Four of these carry a floor-standing printing press, one on each face of its square column; 4,000 are needed a year. Measured from the column's face and from the plane where the feet bear on the leg, the column offers three M8 bolts on one vertical line, 41, 171 and 301 mm up. Two bought levelling feet with M14 studs stand 56 and 475 mm out, in line with those bolts, and their studs can rise 162 mm above the bearing plane. The outer foot pushes up with as much as 440 N. The press ships as a kit and stands indoors on workshop floors.

The foot's 440 N at 475 mm makes 209 Nm at the column. The leg would turn about the top of its back flange, so the lowest bolt, 273 mm below that, is pulled with 0.8 kN at most.

A triangle follows that moment: 320 mm high at the column and sloping down at 32 degrees. It is laser-cut from 3 mm S235, folded and powder coated. All three flanges fold to the same side. The back and sole flanges are 45 mm wide, with their holes 22.5 mm from the web's outer face, so bolts and feet share one line. A 36 mm flange stiffens the sloping edge. It stops 440 mm out, clear of the outer foot's stud and nuts.

Round holes of 106, 56 and 36 mm take out 0.29 kg, and a slot along the slope takes out more.

The part in OpenSCAD (millimetres):

```openscad
// Leg. The web's outer face on z = 0; x is up and y points away from the column.

$fn = 96;

SHEET = 3;
BEND = 2 * SHEET; // from a flange's outer face to where the flat begins
CLEAR = 9; // hole for M8
COLUMN_Z = 163;
LEG_BOLT_YS = [15, 145, 275];
LEG_Z = 137;
LEG_H = 320;
LEG_REACH = 495;
LEG_SLOPE = 32;
LEG_FLANGE = 45;
LEG_RIB = [50, 440]; // the flange on the sloping edge: from and to
LEG_RIB_W = 36; // its width
LEG_RIM = 38;
LEG_STRUT = 18;
LEG_SLOT = 58;
LEG_HOLES = [[238, 49, 36], [186, 61, 56], [101, 86, 106]]; // reach, height, diameter
FOOT_AT = [56, 475];
FOOT_D = 14;
eps = 0.01;

function middle(span) = (span[0] + span[1]) / 2;

function edge(reach, under = 0) =
    [LEG_H - reach * tan(LEG_SLOPE) - under / cos(LEG_SLOPE), reach];

function rim(under) =
    [LEG_RIM, (edge(0, under)[0] - LEG_RIM) / tan(LEG_SLOPE)];

low = LEG_STRUT + LEG_SLOT;
mid = LEG_FLANGE / 2;
back = [COLUMN_Z - LEG_Z - 2, edge(BEND)[0] - 2];
sole = [3 * BEND, LEG_REACH];

// The section of a flange: a lip into the web, the bend and the flat.
module bend_profile(height, t, r) {
    step = 360 / $fn;
    polygon(concat(
        [[-eps, 0]],
        [for (a = [-90 : step : 0]) [(r + t) * cos(a), (r + t) * (1 + sin(a))]],
        [[r + t, height], [r, height]],
        [for (a = [0 : -step : -90]) [r * cos(a), r + t + r * sin(a)]],
        [[-eps, t]]
    ));
}

// A square bend up from a sheet that ends at x = 0, and the flat beyond it. holes: [y, z, diameter].
module flange(width, height, corner = 5, holes = [], t = SHEET, r = SHEET) {
    intersection() {
        rotate([90, 0, 0])
            linear_extrude(width + 2, center = true)
                bend_profile(height + 1, t, r);

        // the outline seen along x; its lower half lies below the sheet
        translate([-1, 0, 0])
            rotate([90, 0, 90])
                linear_extrude(r + t + 2)
                    difference() {
                        offset(r = corner)
                            offset(delta = -corner)
                                square([width, 2 * height], center = true);
                        for (h = holes)
                            translate([h[0], h[1]])
                                circle(d = h[2]);
                    }
    }
}

module slot() {
    offset(r = 3)
        offset(delta = -3)
            polygon([rim(low), edge(LEG_RIM, low), edge(LEG_RIM, LEG_STRUT), rim(LEG_STRUT)]);
}

module web() {
    linear_extrude(SHEET)
        difference() {
            polygon([[BEND, BEND], edge(BEND), edge(LEG_REACH), [BEND, LEG_REACH]]);
            slot();
            for (h = LEG_HOLES)
                translate([h[1], h[0]])
                    circle(d = h[2]);
        }
}

module back_flange() {
    flange(
        back[1] - back[0],
        LEG_FLANGE,
        10,
        [for (y = LEG_BOLT_YS) [COLUMN_Z + y - LEG_Z - middle(back), mid, CLEAR]]
    );
}

module sole_flange() {
    flange(
        sole[1] - sole[0],
        LEG_FLANGE,
        10,
        [for (y = FOOT_AT) [middle(sole) - y, mid, FOOT_D + 1]]
    );
}

module rib() {
    flange((LEG_RIB[1] - LEG_RIB[0]) / cos(LEG_SLOPE), LEG_RIB_W, 25);
}

union() {
    web();
    translate([middle(back), BEND, 0])
        rotate([0, 0, -90])
            back_flange();
    translate([BEND, middle(sole), 0])
        rotate([0, 0, 180])
            sole_flange();
    translate(edge(middle(LEG_RIB)))
        rotate([0, 0, LEG_SLOPE])
            rib();
}
```
